A short shaft takes torque from a universal joint and passes it to a double chain sprocket. It runs in two 6004 bearings (20 x 42 x 12) in one housing. With the housing's inner end as zero, the bearings lie from 0 to 12 and from 20 to 32 mm.

On the inner side, the joint's hub, bore 20 with a 6 mm keyway, lies from −21 to −2, and nothing may reach past −21. On the outer side, the sprocket, with the same bore and keyway, lies from 38.4 to 65.6, its two rows at 42 and 62. The worst case is 77 N m, all of it pulled by one chain with 2.1 kN, in either direction. Dealers must be able to change the sprocket. The yearly need is 600.

All bores are 20, so the shaft is turned from C45 bar to 19.98, and bearings and hubs slide on. The bearings are set with retaining compound, which lets go under a puller: the chain's pull travels round their inner rings as the shaft turns, and loose rings would creep and wear it. A collar 26 thick fills the space from 32 to 38.4: the outer bearing stops against one side of it, the sprocket against the other. A circlip groove just inside the inner bearing and another behind the sprocket hold bearings and sprocket axially, so the sprocket comes off with circlip pliers.

The sprocket's keyseat is closed and 25 long. The joint's keyseat is open at the shaft's end, and runs out just before the circlip groove.

The weakest place is the sprocket's shoulder, where the keyseat leaves about 16.5 mm. The outer row's chain bends it with 2.1 kN × 23.6 mm = 50 N m, or 112 MPa, and 77 N m adds 87 MPa of shear. Together that is 188 MPa, below C45's yield of about 305.

The part in build123d (millimetres):

```python
"""Input shaft. z runs outward from the vehicle's middle; the housing's inner end, the brief's zero, lies at z = 465."""

from build123d import *

LEAD_IN = 0.5
SLIP = 0.02
LONG_D = 20
ROW_PITCH = 20
TOOTH_08B = 7.2
CARDAN_X = (329, 431)
CARDAN_THROAT = 13
INPUT_X = (465, 497)
NECK_X = 530.6
KEYS = {20: (6, 6, 3.5, 2.8), 25: (8, 7, 4, 3.3), 35: (10, 8, 5, 3.3)}  # DIN 6885 by shaft: width, height, depth in shaft and hub
SHAFT_CLIPS = {15: (14.3, 1.1, 1, 3.6, 2.2), 20: (19, 1.3, 1.2, 4, 2.6), 25: (23.9, 1.3, 1.2, 4.4, 3),
               35: (33, 1.6, 1.5, 5.6, 3.9)}  # DIN 471: groove, its width, ring, lug, back


def half_section(*turns):
    """Half the section of a round piece, from corners (radius, z) or (radius, z, chamfer)."""
    points = []
    for before, here, after in zip(turns[-1:] + turns[:-1], turns, turns[1:] + turns[:1]):
        corner = Vector(*here[:2])
        if len(here) == 2:
            points.append(corner)
        else:
            points += [corner + (Vector(*other[:2]) - corner).normalized() * here[2] for other in (before, after)]
    with BuildSketch(Plane.XZ) as section:
        Polygon(*points, align=None)
    return section.sketch


def shaft_for(d):
    """The diameter of a shaft onto which a ring or hub of d slides."""
    return round(d - SLIP, 2)


def clip_groove(d, z, clips=SHAFT_CLIPS, fit=-SLIP):
    """The corners of a circlip's groove that begins at z, in a shaft or bore of d + fit."""
    groove, width = clips[d][:2]
    return ((d + fit) / 2, z), (groove / 2, z), (groove / 2, z + width), ((d + fit) / 2, z + width)


def keyseats(d, seats):
    """Round-ended keyseats on the +x side of a shaft along z, each (middle, length)."""
    width, _, depth, _ = KEYS[d]
    with BuildSketch(Plane.YZ.offset(d / 2 - depth)) as slots:
        for middle, length in seats:
            with Locations((0, middle)):
                SlotOverall(length, width, rotation=90)
    return slots.sketch


CARDAN_KEYSEAT = (6.5, 26)
INPUT_SPROCKET_X = NECK_X - TOOTH_08B - ROW_PITCH
INPUT_START = CARDAN_X[1] + CARDAN_THROAT
INPUT_KEYS = [(INPUT_START + CARDAN_KEYSEAT[0], CARDAN_KEYSEAT[1]), ((INPUT_SPROCKET_X + NECK_X) / 2, 25)]

r, start, end = shaft_for(LONG_D) / 2, INPUT_START, NECK_X + 3.5
with BuildPart() as shaft:
    revolve(half_section((0, start), (r, start, LEAD_IN), *clip_groove(LONG_D, INPUT_X[0] - SHAFT_CLIPS[LONG_D][1]), (r, INPUT_X[1]),
                         (13, INPUT_X[1]), (13, INPUT_SPROCKET_X), (r, INPUT_SPROCKET_X), *clip_groove(LONG_D, NECK_X), (r, end, LEAD_IN), (0, end)))
    extrude(keyseats(LONG_D, INPUT_KEYS), amount=LONG_D, mode=Mode.SUBTRACT)

result = shaft.part
```
